Close the top of a vertical slide and of the motor housing behind it with one piece, which also holds the upper end of the slide's front cover.

Zero is the slide's back, on the centre line; forward is positive. The housing is 98 mm wide and runs to −75. The slide, equally wide, runs to +44. The cover in front is 78 mm wide with its back at +53; it slopes in from +56 to a 56 mm flat at +60. M4 threads wait at ±44.5 across, at −70, −5, +13 and +38. The cover ends level with the slide, and its M4 screws, at ±15 and 4.5 mm below that end, come in from the front and reach 7 mm past its back. A 16 mm cable bundle leaves upward at −50, 34 mm to the left, in a bush for a 20 mm hole, and tugs with some 10 N. Pulleys turn 4 mm below the ends. It is in plain view. Quantity: 300 a year.

One outline follows housing, slide and cover, so the joints read as a single edge. The piece also needs a solid lug on its inner side, which a sheet lid wouldn't give. It is therefore milled from 6061, lug side up, and anodised dark grey.

The plate is 9 mm thick. Eight M4 x 16 button-head screws hold it through plain 4.5 mm holes, and find 7 mm of thread. Countersinks for flush heads would be 8.96 mm across and centred 4.5 mm from the side edges. That would leave 0.02 mm, so the edge would break out at all eight, sharp and in plain view. The button heads are 7.6 mm across, so they end 0.7 mm inside the edge; they stand 2.2 mm proud.

The lug is 40 mm wide, 8 mm thick and 9 mm deep. Its front lies at +53, against the cover's back. Two M4 threads go through it at ±15, in the middle of its depth, and the screws find 7 mm of thread. It stands at +45 to +53, in front of the slide, and so stays clear of the pulleys.

The 20 mm hole goes straight through and takes the bush of the cable bundle.

The model, in CadQuery:

```python
"""Z top cap."""

import cadquery as cq

CLEARANCE = {3: 3.4, 4: 4.5, 5: 5.5, 6: 6.6}
SLIDE_W, SLIDE_D = 98, 44
SLIDE_PORTS = [(side * 44.5, h) for side in (-1, 1) for h in (13, 38)]
COVER_W = 78
COVER_FLAT = 56
COVER_BACK = 53
COVER_FRONT = 60
COVER_SCREWS = 30
Z_CAP_T = 9
Z_COVER_SCREW_IN = 4.5
LUG_W, LUG_T, LUG_H = 40, 8, 9
BOX_D = 75
BOX_PORTS = [(side * 44.5, -h) for side in (-1, 1) for h in (5, BOX_D - 5)]
BUSH_HOLE = 20
WRAP_EXIT = (34, -50)


def z_cap(behind, ports):
    """Modelled upside down: x runs to the right as seen from the front, y forward from the slide's back, z down from the outer face; the lug for the cover's screws stands on the inner one."""
    edge, flat = SLIDE_W / 2, COVER_FLAT / 2
    plate = (
        cq.Workplane("XY")
        .polyline([
            (-edge, -behind),
            (edge, -behind),
            (edge, SLIDE_D),
            (COVER_W / 2, COVER_FRONT - 4),
            (flat, COVER_FRONT),
            (-flat, COVER_FRONT),
            (-COVER_W / 2, COVER_FRONT - 4),
            (-edge, SLIDE_D),
        ])
        .close()
        .extrude(Z_CAP_T)
    )
    lug = (
        cq.Workplane("XY", origin=(0, COVER_BACK - LUG_T, Z_CAP_T))
        .box(LUG_W, LUG_T, LUG_H, centered=(True, False, False))
    )
    screws = (
        cq.Workplane("XZ", origin=(0, COVER_BACK, Z_CAP_T + Z_COVER_SCREW_IN))
        .pushPoints([(-COVER_SCREWS / 2, 0), (COVER_SCREWS / 2, 0)])
        .circle(4 / 2)
        .extrude(LUG_T)
    )
    return (
        plate
        .pushPoints(ports)
        .circle(CLEARANCE[4] / 2)
        .cutBlind(Z_CAP_T)  # for button heads, as countersinks would break out at the side edges
        .union(lug)
        .cut(screws)
    )


bush = (
    cq.Workplane("XY")
    .moveTo(-WRAP_EXIT[0], WRAP_EXIT[1])
    .circle(BUSH_HOLE / 2)
    .extrude(Z_CAP_T)
)

result = z_cap(BOX_D, SLIDE_PORTS + BOX_PORTS).cut(bush)
```
